A drone's folding arm has two sockets that butt together, and this hand-turned sleeve must pull them shut and hold them against 67 N m of bending. From the butt face, the inner socket has a 48.4 mm head reaching 9 mm back and then a 45 mm barrel, with a fixed collar 65 mm back; the outer socket has a 48.4 mm head, an O-ring of 1.8 mm cord in a 45.6 mm groove 20.5 mm out, and an M52 x 1.5 male thread from 27 to 37 mm. It is tightened bare-handed or in wet gloves with 15 N m, giving about 2.7 kN of pull, must park wholly between the collar and the inner head when the arm folds, lives in spray and dust, and is needed 1,200 times a year.

The sleeve has to pull on one socket and screw on the other, so it becomes a union nut. A 4 mm lip with a 45.2 mm bore catches behind the inner head, and an M52 x 1.5 thread at the far end draws in the outer socket. Lip, bore and thread must be concentric, so they are turned in one chucking from 6061-T6 tube.

The parking space is 65 - 9 = 56 mm, and the sleeve is 50 mm long. Its 48.5 mm bore fits closely over both heads, so it splints the joint, and it squeezes the O-ring by 19% against shaking loose.

The body is 54 mm across. Over the thread that would leave only 1 mm of wall, so the last 14 mm swell to 60 mm. Sixteen flutes and eight scallops give wet hands a hold and are tumbled smooth. Under the flutes 1.55 mm of wall remains. Taking all 67 N m there gives 23 MPa, plus 11 MPa from the pull, which is low for this alloy.

The part in CadQuery (millimetres):

```python
"""Lock sleeve. A union nut over both heads of the fold: its lip lies behind the inner head and its thread draws the outer socket in, butt face on butt face.
x = 0 is the lip's outer end, 13 mm behind the butt face when locked; +x points to the outer socket."""

import cadquery as cq

SLEEVE_L, SLEEVE_D, SLEEVE_RING_D, SLEEVE_RING_L = 50, 54, 60, 14
SLEEVE_BORE, SLEEVE_LIP_BORE, SLEEVE_LIP_L = 48.5, 45.2, 4
LOCK_THREAD = 52
LOCK_THREAD_L = 10
LOCK_RELIEF_D = 52.2
LOCK_RELIEF_L = 3
FLUTES, FLUTE_D, FLUTE_DEPTH, FLUTE_L = 16, 8, 1.2, 30
SCALLOPS, SCALLOP_D, SCALLOP_DEPTH = 8, 16, 1.5

ring, thread = SLEEVE_L - SLEEVE_RING_L, SLEEVE_L - LOCK_THREAD_L
relief = thread - LOCK_RELIEF_L

sleeve = (
    cq.Workplane("XY")
    .polyline([
        (0, SLEEVE_LIP_BORE / 2),
        (0, SLEEVE_D / 2 - 1),
        (1, SLEEVE_D / 2),
        (ring - 3, SLEEVE_D / 2),
        (ring, SLEEVE_RING_D / 2),
        (SLEEVE_L - 1, SLEEVE_RING_D / 2),
        (SLEEVE_L, SLEEVE_RING_D / 2 - 1),
        (SLEEVE_L, LOCK_THREAD / 2),
        (thread, LOCK_THREAD / 2),
        (thread, LOCK_RELIEF_D / 2),
        (relief, LOCK_RELIEF_D / 2),
        (relief, SLEEVE_BORE / 2 + 1),
        (relief - 1, SLEEVE_BORE / 2),
        (SLEEVE_LIP_L, SLEEVE_BORE / 2),
        (SLEEVE_LIP_L, SLEEVE_LIP_BORE / 2 + 0.4),
        (SLEEVE_LIP_L - 0.4, SLEEVE_LIP_BORE / 2),
    ])
    .close()
    .revolve(360, (0, 0, 0), (1, 0, 0))
)

flutes = (
    cq.Workplane("YZ")
    .polarArray(SLEEVE_D / 2 - FLUTE_DEPTH + FLUTE_D / 2, 0, 360, FLUTES)
    .circle(FLUTE_D / 2)
    .extrude(FLUTE_L)
)

scallops = (
    cq.Workplane("YZ")
    .workplane(offset=ring - 3)
    .polarArray(SLEEVE_RING_D / 2 - SCALLOP_DEPTH + SCALLOP_D / 2, 0, 360, SCALLOPS)
    .circle(SCALLOP_D / 2)
    .extrude(SLEEVE_L)
)

result = sleeve.cut(flutes).cut(scallops)
```
